Users of a linear module clamp limit switches along its side, anywhere over the stroke, and this part holds them.

- It screws to the flat flank of a steel channel 340 mm long. The channel has two M2.5 threads, 5 mm deep, 70 mm from each end and so 200 apart.
- Measured from the line of those threads, the flank is flat from 2.5 mm below to 6.75 above. A ledge 7.5 mm below stands 0.5 proud of it.
- Switches come with M3 square nuts, 5.5 mm across and 1.8 thick. The nuts must slide past the fixing screws and must not turn when tightened.
- It may stand out 10 mm from the flank.
- Only switches and their leads load it. Oil mist.
- 1,000 pieces a year.

A constant slot over the whole length calls for an extrusion: 6063-T6, sawn to 336 mm, drilled and black anodised. It is 9 mm high and stands out 6.

The channel inside is 6.8 mm high and 2.7 deep. A square M3 nut measures 7.8 mm over its corners, so it jams before it can turn, where a hexagon nut at 6.4 would spin. The slot is 4 mm wide between lips 1.1 thick.

The back wall is 2.2 mm, thick enough to sink a countersunk M2.5 head 0.1 below the floor, so nuts pass over it. At both screws the slot is opened to 6.2 mm to let the head in, and there a nut holds only by its corners.

The model, in CadQuery:

```python
"""Sensor rail. A slotted extrusion for the user's limit switches; its back is on x = 0."""

import cadquery as cq

CLEAR = {2.5: 2.9, 3: 3.4, 4: 4.5, 6: 6.6}
CHANNEL_L = 340
SIDE_YS = (70, 270)
RAIL_L, RAIL_H, RAIL_T, RAIL_WALL, RAIL_SLOT = 336, 9, 6, 1.1, 4
RAIL_BACK, RAIL_SPOT_D, SUNK_HEAD_D, SUNK = 2.2, 6.2, 5.6, 0.1  # ISO 10642 M2.5 heads lie under the floor, so that M3 nuts slide the whole length


def bar(x, width, height):
    """A bar of the rail's length whose low side is at x."""
    return cq.Workplane("XZ").center(x + width / 2, 0).rect(width, height).extrude(RAIL_L / 2, both=True)


channel = bar(RAIL_BACK, RAIL_T - RAIL_BACK - RAIL_WALL, RAIL_H - 2 * RAIL_WALL).edges("|Y").fillet(0.4)
slot = bar(RAIL_T / 2, RAIL_T, RAIL_SLOT)
floor = cq.Workplane("YZ", origin=(RAIL_BACK, 0, 0))
screws = [(y - CHANNEL_L / 2, 0) for y in SIDE_YS]

rail = (
    bar(0, RAIL_T, RAIL_H)
    .edges("|Y")
    .fillet(0.4)
    .cut(channel)
    .cut(slot)
    .cut(floor.pushPoints(screws).circle(RAIL_SPOT_D / 2).extrude(RAIL_T))
    .copyWorkplane(floor)
    .pushPoints(screws)
    .cskHole(CLEAR[2.5], SUNK_HEAD_D + 2 * SUNK, 90)
)

result = rail
```
